A thin plastic cap closes the back of a robot's elbow. It needs a seal against coolant and oil, 2,000 a year.

Datum: the middle of the elbow, seen from behind, x across and z up. Cap and casting meet on flat faces with the same full, rounded outline, 116 mm wide, from z = -57 to 76. The cap's edge is a wall 2.5 mm wide. Round each screw it widens into a flat pad of 5.4 mm radius, with a 4.8 mm hole. Four shoulder screws, 4 mm across, hold the cap at (±53, 9.5), (0, 71) and (0, -52), and stop it 1.9 mm from the casting.

With only four screws the cap will bow if the seal pushes hard: allow 0.15 N per mm of edge. Plastic also creeps, so the seal must follow a few tenths of a millimetre of lift.

The gap is fixed at 1.9 mm and the cap is weak, so solid rubber is out. Soft closed-cell nitrile sponge, 3 mm thick, is pressed by just over a third. At about 0.04 MPa on the 2.5 mm edge it pushes with 0.1 N per mm. If the cap lifts by 0.3 mm, the sponge is still pressed by a quarter.

The strip follows the outline and is 4.5 mm wide, 2 mm more than the cap's edge. The extra lies inside, so the strip may stray outward by 2 mm, but each millimetre that it strays inward is lost from the 2.5 mm under the edge: lay it flush with the outline.

The screws stand 5 mm in from the outline, beyond the strip. It therefore widens into a round lobe of 5.5 mm radius at each. The holes are 3.8 mm for the 4 mm shoulders: they grip the screws and seal round them.

A steel-rule die cuts the whole ring from sheet, with no joint that could leak.

The model, in FreeCAD:

```python
"""Elbow gasket, drawn flat: the brief's z is y here, and the thickness runs along z."""

import math
import FreeCAD as App
import Part
from FreeCAD import Vector

LEDGE = 3.1
SPONGE, SPONGE_SHUT, SPONGE_WIDE = 3, 1.9, 4.5  # soft closed-cell sponge under the plastic covers, ASTM D1056 2B1: 0.04 MPa, or 0.1 N a mm of rim
COVER_SCREW = (4, LEDGE + SPONGE_SHUT, 7)  # shoulder and thread of an M3 shoulder screw: it seats on the casting and sets the squeeze
ELBOW_BACK_ROW = (58, -57, 76)  # half width, low and high
FULLNESS = 3.6  # of the outline: 2 is an ellipse
CAP_SCREWS = [(53, 9.5), (0, 71), (-53, 9.5), (0, -52)]


def oval(half, low, high, inset=0.0):
    """A full, smooth section, symmetric about x = 0."""
    points = []
    for k in range(32):
        angle = math.radians(90 + 360 * k / 32)
        c, s = math.cos(angle), math.sin(angle)
        r = 0.17 + 0.83 * (abs(c) ** FULLNESS + abs(s) ** FULLNESS) ** (-1 / FULLNESS)
        points.append(Vector((half - inset) * r * c, (low + high) / 2 + ((high - low) / 2 - inset) * r * s, 0))
    curve = Part.BSplineCurve()
    curve.interpolate(Points=points, PeriodicFlag=True, Parameters=[float(k) for k in range(33)])
    return Part.Wire([curve.toShape()])


def cylinders(radius):
    """A cylinder through the sponge at each cap screw."""
    return [Part.makeCylinder(radius, SPONGE, Vector(x, y, 0)) for x, y in CAP_SCREWS]


outer = Part.Face(oval(*ELBOW_BACK_ROW)).extrude(Vector(0, 0, SPONGE))
inner = Part.Face(oval(*ELBOW_BACK_ROW, SPONGE_WIDE)).extrude(Vector(0, 0, SPONGE))

# the opening leaves a round pad at each screw
opening = inner.cut(cylinders(5.5))
seal = outer.cut(opening).removeSplitter()
seal = seal.cut(cylinders(COVER_SCREW[0] / 2 - 0.1))

result = seal
Part.show(result)
```
